Under each pole of a breaker, inside a sheet-steel channel, a bell crank turns on a 12 mm pin held by two of these supports, one on each side; 6,000 a year are needed. Measured from the underside of the channel's top and from the pole's axis, the pin lies 23 mm down and 41 mm along the row, the crank's hub fills 26.6 mm to each side, and on each side two M12 pole bolts come through at ±70 mm along the row and 62 mm out. The pin takes 2.6 kN downward and 3.2 kN along the row; a 49 mm spring cup moves on the axis, cross ribs stand 172 mm apart, and a second pin, with a 16 mm head, must slide out sideways at 34 mm down on the axis.

The contact force should go straight back into the pole. I hang each bracket on the pole's own bolts, so the thin channel top is only clamped between pole and bracket.

It is an angle of 5 mm mild steel, laser cut and bent once. The web stands 27 mm from the axis, 0.4 mm beyond the hub and 2.5 mm clear of the spring cup. Each bracket carries half the downward force, 1,300 N, at 32.5 mm from the bolts. Spread evenly along the bolt line that would give 1,300 x 32.5 / (141 x 5²/6) = 72 MPa. But the pin stands 41 mm off the middle, and its 1,600 N along the row, 23 mm down, tips the bracket the same way: the nearer bolt takes 650 + (1,300 x 41 + 1,600 x 23) / 140 = 1,294 N. So one half of the foot does practically all the work, at 144 MPa, still below the steel's 235.

The foot is 168 mm long and fits between the ribs. The web has a pivot hole on both sides of the middle, so the same piece, turned round, serves the other side. The holes are reamed after bending, from the foot, so that both brackets line up in height. Along the row and sideways the 13.5 mm bolt holes leave 0.75 mm of play each way, more than the 0.4 mm at the hub, so crank and pin go in before the pole bolts are tightened, with a 0.4 mm feeler at each end of the hub. A 22 mm notch lets the headed pin out.

CAD program (OpenSCAD, mm):

```openscad
// Crank bracket. Hangs on two of the pole's own bolts, so that the contact force stays out of the channel.

$fn = 96;
eps = 0.01;

CLEAR_12 = 13.5;
BASE_W = 210;
BASE_H = 110;
SHEET = 3;
INSERTS = [[-70, 62], [70, 62]];
PIN_D = 12;
CRANK = [-41, 84];  // pivot: along the row from the pole's axis, and up from the channel's underside
CRANK_SWING = 30;
ROD_PIN = [0, CRANK.y + CRANK.x * tan(CRANK_SWING / 2)];
BRACKET_T = 5;
BRACKET_Y = 27;
BRACKET_L = 168;
BRACKET_W = 50;
BRACKET_Z = 68;

low = BRACKET_Z - BASE_H + SHEET;
drop = [0, SHEET - BASE_H];
web = 60;
ears = BRACKET_Y + 3 * BRACKET_T + 1;

function arc(centre, radius, from, to, steps = 24) =
    [for (i = [0 : steps])
        let (a = from + (to - from) * i / steps)
        centre + radius * [cos(a), sin(a)]];

module patch(x0, x1, y0, y1) {
    translate([x0, y0]) square([x1 - x0, y1 - y0]);
}

// The section of a sheet bent from the web into the foot, with that inner radius.
module folded(thickness, radius) {
    outer = radius + thickness;
    centre = [BRACKET_Y + outer, -outer];
    polygon(concat(
        [[BRACKET_Y, low]],
        arc(centre, outer, 180, 90),
        [[ears, 0], [ears, -thickness]],
        arc(centre, radius, 90, 180),
        [[BRACKET_Y + thickness, low]]
    ));
}

// Rounds the inside corners of a flat piece's outline.
module blend(radius) {
    offset(r = -radius) offset(delta = radius) children();
}

module slotted(width, a, b) {
    hull() {
        translate(a) circle(d = width);
        translate(b) circle(d = width);
    }
}

module foot() {  // its ears stand clear of the bend
    difference() {
        blend(3) {
            offset(r = 5) offset(delta = -5)
                patch(-BRACKET_L / 2, BRACKET_L / 2, ears, BRACKET_Y + BRACKET_W);
            patch(-web, web, BRACKET_Y + 2 * BRACKET_T, ears + eps);
        }
        for (p = INSERTS) translate(p) circle(d = CLEAR_12);
    }
}

module web_cuts() {
    for (s = [0, 1]) mirror([s, 0]) {
        polygon([
            [web - 12 * (1 + eps), low - 18 * eps],
            [web + 12 * eps, low - 18 * eps],
            [web + 12 * eps, low + 18 * (1 + eps)]
        ]);
        translate(CRANK + drop) circle(d = PIN_D);
    }
    slotted(22, ROD_PIN + drop, ROD_PIN + drop - [0, 20]);  // way in for the rod's pin
}

difference() {
    union() {
        rotate([90, 0, 90])
            linear_extrude(2 * web, center = true) folded(BRACKET_T, BRACKET_T);
        translate([0, 0, -BRACKET_T])
            linear_extrude(BRACKET_T) foot();
    }
    translate([0, BASE_W, 0]) rotate([90, 0, 0])
        linear_extrude(BASE_W) web_cuts();
}
```
